- A toy cat's cap, worn tipped back, which also carries the two light-up ears.
- Datum: top of the head's dome, on the centreline.
- Head: 56 mm wide at 3.6 mm down, 92 at 8.6, 115 at 16.6 and 139 at 46.6. At the same heights it reaches 27, 44, 54 and 60.6 mm forward of the datum, and 21, 35, 45 and 60.2 mm back. A web along the side-to-side seam, 5.6 mm thick, rises 2.4 mm above the dome for 32 mm each way.
- Two screws, 2.6 mm, come up from inside the head 9 mm either side of centre. Their seats end 2.6 mm above the datum.
- Ears: origins 43 mm to each side, 2 mm forward and 8.9 mm up, leaning out 40°. They enter from inside and are glued by a 38 × 19 mm flange, whose face lies 4.6 mm below the origin. The ear is an oval of about 36 × 15.5 mm there.
- Loads: 110 N down on the crown, 90 N pull on an ear.
- 60,000 a year.

The ears are glued in, which rules out PP; ABS bonds well and moulds with a clean white face. The shell is 1.7 mm thick, 145 mm wide and tipped back 23°. The brim thickens to about 3.3 mm at the front and 2.3 mm at the back and is rounded by 2.2 mm, so it looks rolled.

A thin dome would dent under 110 N, so six radial ribs inside follow the head with 0.1 mm of gap and pass the push on, about 18 N each if shared evenly. The two screw bosses stand on their seats without a gap and so take the push first; even all 110 N on one is under 7 MPa at its tip, little for ABS. None lies along the seam, where the head's web stands.

Two bosses take the screws from inside the head, so nothing shows outside. Each ear hole has 0.15 mm of clearance. Round it, inside, stands a rim 1 mm thick with a flat edge, to which the ear's flange is glued. A pull on the ear draws the flange against that rim, and 90 N press on it with about 1 MPa.

Thick places inside would show as sink marks on the white face. A filling of the dome down to a flat, level with the flange's face, would run about 20 mm before and 17 mm behind each ear's axis and make the shell up to about 4.7 mm thick beside the hole. The rim is 1 mm thick at its edge and about 1.2 mm at its root, and is filled behind only at its upper end, where the mould could not draw. Where they meet the crown, the ribs are at most 1 mm thick and the walls of the screw bosses 1.8 mm, both with 0.25° of draft. Thicker ribs with 0.6° would reach 1.9 mm there, and bosses with 1° would have walls of 2.3 mm. A fine matt texture outside covers the faint dips over the ears' seats. Those over the bosses may still show, so the first mouldings must be looked at there.

The model, in CadQuery:

```python
"""Cap. Z = 0 is the floor under the standing toy; the brief's datum, the top of the head's dome, lies at (0, 0, 223.6). The front faces -Y."""

import math
import cadquery as cq

THIN = 1.7  # the cap's wall
DRAFT = 0.25  # degrees, on ribs and bosses; more would thicken their roots, which then show as sink marks
SCREW_D = 2.6
PILOT = 0.8  # pilot hole for each mm of screw
BOSS_D = 5.4
WELL_FLOOR = 1.6
RUN = 0.1
HEAD = [(139.6, -36.5, 36.5, -36.5, 36.5), (141.7, -44, 44, -43, 43), (146, -52.3, 52.3, -49, 50), (152, -59.5, 59.5, -53.7, 55.5), (159.5, -65, 65, -57.5, 59), (169, -68.6, 68.6, -60, 60.4), (177, -69.5, 69.5, -60.6, 60.2),
        (186, -68.3, 68.3, -60, 58), (196, -64.6, 64.6, -58, 53.5), (207, -57.5, 57.5, -54, 45), (215, -46, 46, -44, 35), (220, -28, 28, -27, 21), (223.6, -2.6, 2.6, -2.6, 2.4)]
CAP_Z, CAP_TILT, BRIM_R = 183, 23, 2.2  # rows run square to the brim
CAP = [(0, -72.6, 72.6, -65, 70.8), (12, -69, 69, -65, 64.9), (24, -63.3, 63.3, -61.6, 58.4), (36, -55, 55, -55.8, 49.4), (48, -43, 43, -47.3, 35.3), (57, -29, 29, -36.8, 19.3), (62, -15, 15, -25.5, 3.5), (63.6, -4, 4, -15, -8)]
BRIM_MORE = (1.6, 0.6)
CAP_SCREW = (9, 224.6)
CAP_RIB, CAP_RIB_TURNS = (18, 52), (40, 90, 140, 220, 270, 320)  # ribs, from and to these radii, that back the dome when it is pushed; the bosses seat the cap
EAR_AT = (43, -2, 232.5)
EAR_LEAN = 40
EAR_SEAT = -4.6
EAR_RIM = [(EAR_SEAT, -19, 19, -8.9, 8.9), (0, -23.6, 17.8, -9, 9)]  # 1 mm thick round the ear's hole at the flange; its upper end leans back so far that the mould can draw
EAR = [(-6, -18.2, 18.2, -7.8, 7.8), (0, -16.6, 16.6, -7.5, 7.5), (9, -12.9, 12.9, -6.8, 6.8), (15, -9.4, 9.4, -5.8, 5.8), (18.5, -6.5, 6.5, -4.6, 4.6), (20.5, -3.8, 3.8, -3.2, 3.2), (21.1, -2, 2, -1.9, 1.9)]
UPRIGHT = cq.Location(cq.Plane(origin=(0, 0, 0), xDir=(0, 0, 1), normal=(0, 1, 0)))
CAP_PLANE = cq.Location((0, 0, CAP_Z), (-CAP_TILT, 0, 0)) * UPRIGHT
EAR_PLACES = [cq.Location((s * EAR_AT[0], *EAR_AT[1:]), (0, s * EAR_LEAN, 0)) for s in (1, -1)]
CAP_SEATS = [cq.Location((s * CAP_SCREW[0], 0, CAP_SCREW[1]), (180, 0, 0)) for s in (1, -1)]


def turn_z(angle):
    return cq.Location((0, 0, 0), (0, 0, angle))


def half_section(x, y0, y1, z0, z1, n, lean):
    """Half an oval across X, y0 to y1 wide at z0 and reaching z1. n: 2 is an ellipse, more is fuller. Its sides lean in by lean, the draft."""
    y, half, high = (y0 + y1) / 2, (y1 - y0) / 2, z1 - z0
    lean = min(lean * abs(high), 0.6 * half)
    turns = [k * math.pi / 400 for k in range(401)]
    rise = [abs(math.sin(t)) ** (2 / n) if 0 < k < 400 else 0 for k, t in enumerate(turns)]
    fine = [(y + (half - lean * r) * math.copysign(abs(math.cos(t)) ** (2 / n), math.cos(t)), z0 + high * r) for t, r in zip(turns, rise)]
    run = [0.0]
    for a, b in zip(fine, fine[1:]):
        run.append(run[-1] + math.dist(a, b))
    points = [fine[0]]
    for k in range(1, 12):
        s = run[-1] * k / 12
        i = sum(r <= s for r in run) - 1
        points.append([a + (b - a) * (s - run[i]) / (run[i + 1] - run[i]) for a, b in zip(fine[i], fine[i + 1])])
    points.append(fine[-1])
    ways = [cq.Vector(0, -lean, way * high).normalized() * (run[-1] / 12) for way in (1, -1)]
    return cq.Edge.makeSpline([cq.Vector(x, *p) for p in points], tangents=ways, parameters=[float(k) for k in range(13)], scale=False)


def even_rows(rows, wall, count):
    """Rows at even steps on smooth curves through the given ones, moved inward by wall, each with the steepness of its sides."""
    steps = [math.hypot(b[0] - a[0], max(abs(v - u) for u, v in zip(a[1:], b[1:]))) for a, b in zip(rows, rows[1:])]
    rates = [[(v - u) / h for u, v in zip(a, b)] for a, b, h in zip(rows, rows[1:], steps)]
    slopes = [rates[0], *([2 * p * q / (p + q) if p * q > 0 else 0 for p, q in zip(a, b)] for a, b in zip(rates, rates[1:])), rates[-1]]
    fine = []
    for i in range(count):
        s, k = i * sum(steps) / (count - 1), 0
        while k < len(steps) - 1 and s > steps[k]:
            s, k = s - steps[k], k + 1
        t, h = s / steps[k], steps[k]
        fine.append([(1 + 2 * t) * (1 - t) ** 2 * a + t * (1 - t) ** 2 * h * p + t * t * (3 - 2 * t) * b + t * t * (t - 1) * h * q for a, b, p, q in zip(rows[k], rows[k + 1], slopes[k], slopes[k + 1])])
    outward = (-1, 1, -1, 1)
    for k, row in enumerate(fine):
        a, b = fine[max(k - 1, 0)], fine[min(k + 1, count - 1)]
        dx, grow = b[0] - a[0], [(v - u) * way for u, v, way in zip(a[1:], b[1:], outward)]
        shift = wall * math.sin(math.atan2(sum(grow) / 4, dx))
        sides = [v - way * (wall * math.hypot(dx, g) - shift * g) / dx for v, g, way in zip(row[1:], grow, outward)]
        yield row[0] + shift, *sides, min(math.hypot(1, max(map(abs, grow[:2])) / dx), 4)


def hull(rows, at, wall=0.0, n=2.0, side=0, past=0.0, open_start=False, count=20):
    """A smooth solid along X through rows (x, y0, y1, z0, z1), or with wall the room inside it, which runs out through an open start.
    side: 1 or -1 gives the drafted half above or below z = 0, reaching past that plane."""
    rows = [list(row) for row in even_rows(rows, wall, count)]
    if wall and open_start:
        more = (abs(wall) + 0.2) / abs(rows[0][0] - rows[1][0])
        rows[0][:5] = [a + (a - b) * more for a, b in zip(rows[0][:5], rows[1][:5])]
    wires = []
    for x, y0, y1, z0, z1, steep in rows:
        if side:
            base, lean = -side * past, math.tan(math.radians(1.5)) * steep
            edges = [half_section(x, y0, y1, base, z1 if side > 0 else z0, n, lean), cq.Edge.makeLine(cq.Vector(x, y0, base), cq.Vector(x, y1, base))]
        else:
            edges = [half_section(x, y0, y1, (z0 + z1) / 2, z, n, 0) for z in (z1, z0)]
        wires.append(cq.Wire.assembleEdges(edges).moved(at))
    return cq.Solid.makeLoft(wires)


def bar(w, h, z0, z1, draft=DRAFT):
    """A rib along z that is w x h at z0 and widens by draft toward z1."""
    more = 2 * abs(z1 - z0) * math.tan(math.radians(draft))
    return cq.Workplane("XY", origin=(0, 0, z0)).rect(w, h).workplane(offset=z1 - z0).rect(w + more, h + more).loft(ruled=True)


def boss(seat, long, gap=WELL_FLOOR):
    """A boss whose tip lies gap under the seat, cored right through, with a lead-in."""
    hole = PILOT * SCREW_D / 2
    grow = long * math.tan(math.radians(DRAFT))
    outline = [(hole + 0.3, -gap), (BOSS_D / 2, -gap), (BOSS_D / 2 + grow, -gap - long), (hole - 0.7 * grow, -gap - long), (hole, -gap - 0.3)]
    return cq.Workplane("XZ").polyline(outline).close().revolve(360, (0, 0, 0), (0, 1, 0)).val().moved(seat)


def head_body(side, inset=0.0, past=0.0):
    return hull(HEAD, UPRIGHT, inset, 2.0, side, past, count=26)


def cap_body(inset=0.0):
    """The brim is rolled: the wall thickens toward it at the front and back."""
    z, x0, x1, y0, y1 = CAP[0]
    rows = [(z, x0, x1, y0 + BRIM_MORE[0], y1 - BRIM_MORE[1]), *CAP[1:]] if inset else CAP
    return hull(rows, CAP_PLANE, inset, open_start=True, count=18)


def ear_body(inset=0.0):
    return hull(EAR, UPRIGHT, inset, 3.0, open_start=True, count=14)


def cap_room(inset):
    """The cap's hollow, less a rim round each ear's hole, to which the ear's flange is glued."""
    rim = hull(EAR_RIM, UPRIGHT, n=3.0, count=2)
    return cap_body(inset).cut(*[rim.moved(place * turn_z(turn)) for place, turn in zip(EAR_PLACES, (0, 180))])


def cap_ribs():
    near, far = CAP_RIB
    rib = bar(far - near, 0.5, CAP_Z + 10, CAP_Z + 70).translate(((near + far) / 2, 0, 0)).val()  # at most 1 mm thick at the crown
    heads = {side: head_body(side, -RUN, 1) for side in (1, -1)}
    return [rib.moved(turn_z(turn)).cut(heads[1 if turn < 180 else -1]) for turn in CAP_RIB_TURNS]


cap = cq.Workplane(obj=cap_body()).faces("%PLANE").faces("<Z").edges().fillet(BRIM_R)
cap = cap.cut(cap_room(THIN).cut(*[boss(seat, 30) for seat in CAP_SEATS], *cap_ribs()))
ear = ear_body(-0.15)
for place in EAR_PLACES:
    cap = cap.cut(ear.moved(place))

result = cap
```
